A driverless forklift of 550 kg is lifted by crane at two points, one on the back of each mast channel. Design the lifting point, 300 a year, so that one alone could bear the whole truck, 5.4 kN. It joins the channel's flat rear face, which is 42 mm wide. The truck's centre of gravity lies 62 mm behind that face, and the truck should hang level. A 1.5 t shackle with a 13 mm pin and an 18 mm jaw goes in, 28 mm below the channel's top. When the carriage is lowered into the mast, its forks pass 85 mm behind the rear face.

To hang the truck level, the eye has to stand over the centre of gravity, so I put it 61 mm behind the channel. A round end of 20 mm radius then reaches 81 mm and leaves 4 mm for the passing forks.

I cut it by laser from 15 mm S355 plate, which fits an 18 mm jaw with little slop, and drill the eye to 16 mm for the 13 mm pin. There are 12 mm of steel left round the eye.

The overhang bends the root, so the lug widens to 80 mm where it meets the channel, with a slanting lower edge. With the whole truck on one lug the root sees 5.4 kN × 61 mm / 16,000 mm³ = 21 MPa. On a 42 mm face a 15 mm plate leaves over 13 mm each side for the weld.

The part in CadQuery (millimetres):

```python
"""Sling lug.

The origin is the eye's centre, on one face of the plate; x runs rearward, away from the channel, and y up.
BODY_DEPTH + MAST_W is the channel's rear face and SLING_X the eye, both measured from the face of the truck's front cover.
"""

import cadquery as cq

BODY_DEPTH = 360
MAST_W = 103
SLING_X = 524
SLING_D = 16
SLING_R, SLING_FOOT = 20, 80  # each lug is welded to the back of a channel, above the rollers' way; the forks pass its tip as the carriage is put in
LUG_T = 15

root = BODY_DEPTH + MAST_W - SLING_X
lug = (
    cq.Workplane("XY")
    .polyline([(root, SLING_R - SLING_FOOT), (SLING_R, -SLING_R), (SLING_R, SLING_R), (root, SLING_R)])
    .close()
    .extrude(LUG_T)
    .edges("|Z and >X")
    .fillet(SLING_R)
    .faces(">Z")
    .workplane(origin=(0, 0, 0))
    .hole(SLING_D)
)

result = lug
```
